A drag chain feeds the moving saddle of a desktop mill, and its resting run needs a level bed on top of the gantry beam. Design that support, 450 a year.

Datum: the middle of the support, on the top face of the beam's edge strip, x along the beam, y to the rear.
- The chain lies on its side, 16 mm wide, from x −215 to 222, centred on y 7.5. Its underside must be at z = 18 to meet its moving end on the saddle.
- The chain's fixed foot has two M3 screws at x −233 and −222, y 5.5.
- The edge strip has two M3 threads, at x ±170, y −8.

The uprights' inner faces are at x ±259, and a sheet cover stands at y 18.5. Chain and leads weigh well under 1 kg and slide a little; fine chips get everywhere.

What is needed is a straight, light spacer 18 mm high and half a metre long. Rectangular tube in 6063 does that with a saw and a drilling jig; a solid bar would be heavier and a folded tray would need more work.

The tube is 35 x 18 mm with 3 mm walls, cut to 497 mm. That leaves 10.5 mm at each upright and 1 mm to the sheet cover, and the whole width of the chain is supported. 35 x 18 isn't a usual stock size, so the tube is extruded to order from its own die: 450 pieces take 224 m, or 170 kg, a year.

Two M3 screws hold the lower wall to the strip. They go in through 7 mm holes in the upper wall, which pass the 5.5 mm heads and the key, so nothing stands up under the chain. The chain's foot is screwed into two M3 threads in the upper wall.

The model, in CadQuery:

```python
"""Chain tray."""

import cadquery as cq

CLEARANCE = {2.5: 2.9, 2.9: 3.4, 3: 3.4, 4: 4.5, 5: 5.5, 6: 6.6}
TRAY_Y, TRAY_W, TRAY_H, TRAY_WALL = 152.5, 35, 18, 3
CHAIN_Y = 160
CHAIN_START = -215
BOX_X = 248.5

TRAY_BOLTS = [(x, -8) for x in (-170, 170)]
CHAIN_SCREWS = [(CHAIN_START + x, CHAIN_Y - TRAY_Y - 2) for x in (-18, -7)]

result = (
    cq.Workplane("YZ", origin=(0, 0, TRAY_H / 2))
    .rect(TRAY_W, TRAY_H)
    .rect(TRAY_W - 2 * TRAY_WALL, TRAY_H - 2 * TRAY_WALL)
    .extrude(BOX_X, both=True)
    .faces(">Z").workplane(origin=(0, 0, 0))
    .pushPoints(TRAY_BOLTS)
    .cboreHole(CLEARANCE[3], 7, TRAY_WALL)       # for the key
    .faces(">Z").workplane(origin=(0, 0, 0))
    .pushPoints(CHAIN_SCREWS)
    .hole(3, TRAY_WALL)
)
```
